On the back of a toy robot stands a red warning light. It is only an ornament, without a lamp, but it should catch daylight and look lit.

It plugs into an upright cross hole. Take the rim of that hole as datum. The hole is 4.8 mm across with 1.8 mm arms. It grips only from 6.3 mm down, and another axle's tip begins 9.1 mm down. The child pushes it in and pulls it out by hand, with 40 N at most, while the piece with the hole is off the robot.

A knob leaves a radius of 4.1 mm about the axis, and a disc hangs 12.2 mm above the rim. It may be knocked when the robot tips over. 50,000 a year.

To look lit without a lamp, the piece has to pass light, and it has to survive knocks. Polycarbonate can do both, if its red tint lets light through. Clear polystyrene would be more brittle.

The axle end is moulded on, 6.8 mm long. It reaches past the start of the grip at 6.3 mm and stays well short of the other axle. Two of its arms are 0.05 mm tight and two are clear, so the hole can spring and a child can pull it out.

Above the rim come a 4.8 mm neck and a head 7.0 mm across. The top is at 11.0 mm, about 1 mm under the disc. The head is hollowed from above by a 4 mm bore, which leaves a wall of about 1.5 mm below the chamfer and keeps the head free of sink marks that clear plastic would show. The neck stays solid, 4.8 mm thick, and may still show a sink mark or a void. At the mouth of the bore a 0.5 mm chamfer leaves a rim 1.0 mm wide. A chamfer of 1.4 mm would leave only 0.1 mm, a sharp edge that can chip in a knock or cut the finger that pushes the light in. The piece lies in the mould's parting, and one side core forms the bore.

The model, in OpenSCAD:

```openscad
// Beacon.

$fn = 96;

PITCH = 8;
WIDE = 7.4;             // here it only sets the lead-in cone at the axle's tip
ROUND = WIDE / 2;
HOLE = 4.8;
AXLE_D = 4.6;
ARM = 1.8;
GRIP = 0.05;            // where the cross hole grips, two of the axle's arms are this tight, and two this clear
STUB = 6.8;             // length of a moulded-on axle end
DRAFT = 1;
SLOPE = tan(DRAFT);

BEACON_D = 7;
BEACON_NECK = 3.6;
BEACON_H = 11;

eps = 0.01;

// The arms along X grip. Those along Y only guide and drive, and leave the hub room to spring oval, so that a child can push it on and pull it off.
module axle_section() {
    intersection() {
        union() {
            square([PITCH, ARM + GRIP], center = true);
            square([ARM - GRIP, PITCH], center = true);
        }
        circle(d = AXLE_D);
    }
}

// An axle from z = 0, with a lead-in at its tip. It reaches eps below, into the body that carries it.
module axle_end(length = STUB) {
    intersection() {
        translate([0, 0, -eps])
            linear_extrude(length + eps)
                axle_section();
        rotate_extrude()
            polygon([
                [0, -2 * eps],
                [ROUND, -2 * eps],
                [ROUND, length - 2],
                [ROUND - 2, length],
                [0, length]
            ]);
    }
}

// A core pin that narrows downwards from the opening at z = top to z = bottom.
module bore(d, top, bottom) {
    translate([0, 0, bottom])
        cylinder(
            h = top - bottom + eps,
            r1 = d / 2 - SLOPE * (top - bottom),
            r2 = d / 2 + SLOPE * eps
        );
}

module beacon() {
    r = BEACON_D / 2;

    rotate([180, 0, 0])
        axle_end();

    difference() {
        rotate_extrude()
            polygon([
                [0, 0],
                [HOLE / 2, 0],
                [HOLE / 2, BEACON_NECK],
                [r - 0.4, BEACON_NECK + 0.1],
                [r, BEACON_NECK + 0.6],
                [r, BEACON_H - 0.5],
                [r - 0.5, BEACON_H],    // the chamfer leaves a rim of 1.0 round the bore, for a finger to press on
                [0, BEACON_H]
            ]);
        bore(4, BEACON_H, BEACON_NECK + 1.5);
    }
}

beacon();
```
